Two upright ribs, 40 mm to each side of the middle, carry a robot's sheet-metal electronics box, about 12 kg with its contents and camera, from a bracket behind it; 120 ribs a year. The box's 3.9 kg battery lies 157 mm to one side of the middle, the computer and most other units to the other side, and the whole weight acts about 25 mm to the battery's side. From the middle of the box's underside (y rearward, z up), the bracket's M5 screws come through the rear wall, whose inner face is y = 117.5, at z = 24 and 56. The floor's top is z = 1.5, with M5 screws from a camera plate at y = −100 and 70 and an M4 at y = 100; a deck lies on top at z = 66.5, with M4 screws at y = ±80. A 29 mm cable grommet in the floor at y = −15 reaches under the rib, more cables cross near y = 70, z = 35, and the front wall's inner face is y = −116.

The rib needs threads in three of its edges, so it has to be thick, and I mill it from 10 mm 6061. Bent sheet would need a nut at each of those seven screws. It stays uncoated inside the closed box.

With the weight 25 mm toward the battery, the nearer rib takes 65/80 of it, about four fifths, so to be safe I let one rib carry the whole box: 118 N, acting about 117 mm in front of the rear wall. That is 13.8 N m, and the two rear screws, 32 mm apart, take it with 431 N.

An arch 50 mm wide and up to z = 48 steps over the grommet and its cables. Above it only 18.5 mm of height remain. If the whole 118 N hung on the front camera screw, 110 mm from the arch's edge, that section would see 23 MPa, so there is plenty left for shocks. Two windows lighten the rib, and the rear one lets the other cables through.

The model, in OpenSCAD:

```openscad
// Box rib.

$fn = 96;

BOX_AT = [0, -155, 149];  // middle of the box's underside
CAMERA_AT = [30, -170, 38];  // where pan and tilt axes cross
PITCH = [[4, 0.7], [5, 0.8]];  // thread size, pitch
BRACKET_BOX_SCREW_Z = [24, 56];
BOX_DEEP = 119;
SHEET = 1.5;
RIB_THICK = 10;
RIB_HIGH = 66.5;
RIB_FLOOR_SCREW_Y = 100;
KEEL_SCREW_Y = [-100, 70];
DECK_SCREW_Y = [-80, 80];
CAMERA_HOLE = [CAMERA_AT[0], CAMERA_AT[1] - BOX_AT[1]];

INSIDE_FRONT = 2 * SHEET - BOX_DEEP;
INSIDE_REAR = BOX_DEEP - SHEET;

eps = 0.01;

function unit(v) = v / norm(v);

// Points of the arc that rounds corner p, between its neighbours a and b.
function rounded(a, p, b, r) =
    let (
        u = unit(a - p),
        v = unit(b - p),
        half = acos(u * v) / 2,
        centre = p + unit(u + v) * r / sin(half),
        start = p + u * r / tan(half) - centre,
        from = atan2(start[1], start[0]),
        sweep = sign(cross(-u, v)) * (180 - 2 * half),
        steps = ceil($fn / 4)
    )
    [for (i = [0 : steps]) centre + r * [cos(from + sweep * i / steps), sin(from + sweep * i / steps)]];

function flat(c) = [c[0], c[1]];

// A polygon through corners [u, v] or [u, v, radius].
module outline(corners) {
    n = len(corners);
    polygon([
        for (k = [0 : n - 1])
            let (c = corners[k])
            each len(c) > 2
                ? rounded(flat(corners[(k + n - 1) % n]), flat(c), flat(corners[(k + 1) % n]), c[2])
                : [c]
    ]);
}

// A rectangle over two spans.
module pad(u, v, radius) {
    translate([u[0] + radius, v[0] + radius])
        offset(r = radius)
            square([u[1] - u[0] - 2 * radius, v[1] - v[0] - 2 * radius]);
}

// A blind thread down from z = 0, drilled three pitches deeper.
module tap(m, depth) {
    pitch = lookup(m, PITCH);
    translate([0, 0, -depth])
        cylinder(d = m, h = depth + eps);
    translate([0, 0, -depth - 3 * pitch])
        cylinder(d = m - pitch, h = depth + 3 * pitch);
}

// Ties the rail bracket to the camera plate and carries the deck.
// Drawn lying flat: x is the box's y, y is the box's z, and z = 0 is the middle of the rib's thickness.
module box_rib() {
    arch = CAMERA_HOLE[1];
    difference() {
        linear_extrude(RIB_THICK, center = true)
            difference() {
                outline([
                    [INSIDE_FRONT + 4, SHEET, 2],
                    [arch - 25, SHEET],
                    [arch - 25, 48, 10],
                    [arch + 25, 48, 10],
                    [arch + 25, SHEET],
                    [INSIDE_REAR, SHEET, 2],
                    [INSIDE_REAR, RIB_HIGH, 2],
                    [-90, RIB_HIGH, 4],
                    [INSIDE_FRONT + 4, 22, 4]
                ]);
                for (window = [[-88, -50], [20, 92]])
                    pad(window, [22, 48], 6);
            }
        for (x = KEEL_SCREW_Y)
            translate([x, SHEET, 0]) rotate([90, 0, 0]) tap(5, 14);
        translate([RIB_FLOOR_SCREW_Y, SHEET, 0]) rotate([90, 0, 0]) tap(4, 8);
        for (x = DECK_SCREW_Y)
            translate([x, RIB_HIGH, 0]) rotate([-90, 0, 0]) tap(4, 8);
        for (y = BRACKET_BOX_SCREW_Z)
            translate([INSIDE_REAR, y, 0]) rotate([0, 90, 0]) tap(5, 12);
    }
}

box_rib();
```
